Where the controller's cables enter a painting robot's base, a bolted frame closes the opening. This part seals that joint, so the base holds its purge air and solvent vapour stays out.

- The frame measures 220 x 130 mm and seats on bare metal round a recess.
- The recess is 214 x 124 mm with 10.5 mm corners, and 1.6 mm deep.
- The opening in its middle is 180 x 90 mm with 12 mm corners.
- Six M6 screws pass through, at 98 mm left and right of the centre and on the centreline, 53 mm above and below it.
- Overpressure is 0.5 kPa in service and up to 4 kPa during purging.
- Paint solvents reach the outer edge.
- 400 a year, plus spares.

Solvents settle the material: FKM, in a soft 55 Shore A grade to keep the pressing force down. It withstands xylene and white spirit, but ketones and esters, such as acetone and butyl acetate, swell it. Where the booth uses those, look at the gasket's outer edge whenever the frame is off, and fit a spare if it has swollen. The piece is flat and plain, so it is cut from sheet.

The sheet is 2 mm thick in a 1.6 mm recess. Once the frame meets metal, the rubber is squeezed by 0.4 mm, or 20%, however hard the screws are tightened.

Rubber doesn't shrink when pressed, it spreads. The outline is therefore 212 x 122 mm, 1 mm inside the recess all round, with 9.5 mm corners to keep that gap even. The inner edge measures 196 x 106 mm, 8 mm back from the base's opening except at the screws, and the rest of the bulge can go there.

This leaves a band 8 mm wide between the screws. At each 6.6 mm screw hole it widens inward, with at least 4 mm of rubber all round, so air can't pass from the opening into a screw hole.

The band is narrow so that the screws can bring the frame down to the metal. If it reached the edge of the base's opening, it would be 16 mm wide. At 20% squeeze, rubber of this grade, 16 mm wide and 2 mm thick, presses back with about 7 MPa even if it can spread both ways. On 9500 mm² that is 67 kN, and six M6 screws of class 8.8 pull with about 60 kN. The 1 mm gap outside would also be full at half the squeeze, and from there the force would climb steeply.

At 8 mm, the band spreads by about 1 mm on each side, and the gap takes the outer half of the bulge. About 3 MPa on 5100 mm² needs only 15 kN.

CAD program (FreeCAD, mm):

```python
"""Entry gasket."""

import FreeCAD as App
import Part
from FreeCAD import Vector

GASKET_SHEET = 2
GASKET_LAND, GASKET_INSET, RECESS_CORNER = 3, 4, 10.5  # each cover seats on a land of metal, which limits the squeeze and hides the gasket's edge
CLEAR = {3: 3.4, 4: 4.5, 5: 5.5, 6: 6.6, 8: 9, 10: 11, 12: 13.5, 20: 22}


def both_x(*points):
    return [*points, *((-x, y) for x, y in reversed(points) if x)]


def both_y(*points):
    return [*points, *((x, -y) for x, y in reversed(points) if y)]


ENTRY_BAND, ENTRY_RIM = 8, 4  # rubber between the screws, and round each screw hole; a wider band would hold the frame off the metal
ENTRY_FRAME = (220, 130, 16)
ENTRY_SCREW = 6
ENTRY_POINTS = both_y(*both_x((ENTRY_FRAME[0] / 2 - 12, ENTRY_FRAME[1] / 2 - 12), (0, ENTRY_FRAME[1] / 2 - 12)))


def rounded_box(width, height, radius):
    box = Part.makeBox(width, height, GASKET_SHEET, Vector(-width / 2, -height / 2, 0))
    corners = [e for e in box.Edges if abs(e.Length - GASKET_SHEET) < 1e-6]
    return box.makeFillet(radius, corners)


def discs(r, points):
    return [Part.makeCylinder(r, GASKET_SHEET, Vector(x, y, 0)) for x, y in points]


def entry_gasket_opening():
    """Leaves a narrow band, which widens inward round each screw hole."""
    opening = inset_box(*ENTRY_FRAME[:2], GASKET_INSET + ENTRY_BAND)
    return opening.cut(discs(CLEAR[ENTRY_SCREW] / 2 + ENTRY_RIM, ENTRY_POINTS))


def inset_box(width, height, inset):
    """A gasket or its recess under an oblong cover."""
    return rounded_box(width - 2 * inset, height - 2 * inset, RECESS_CORNER + GASKET_LAND - inset)


def make_entry_gasket():
    gasket = inset_box(*ENTRY_FRAME[:2], GASKET_INSET)
    gasket = gasket.cut(discs(CLEAR[ENTRY_SCREW] / 2, ENTRY_POINTS))
    return gasket.cut(entry_gasket_opening()).removeSplitter()


result = make_entry_gasket()
Part.show(result)
```
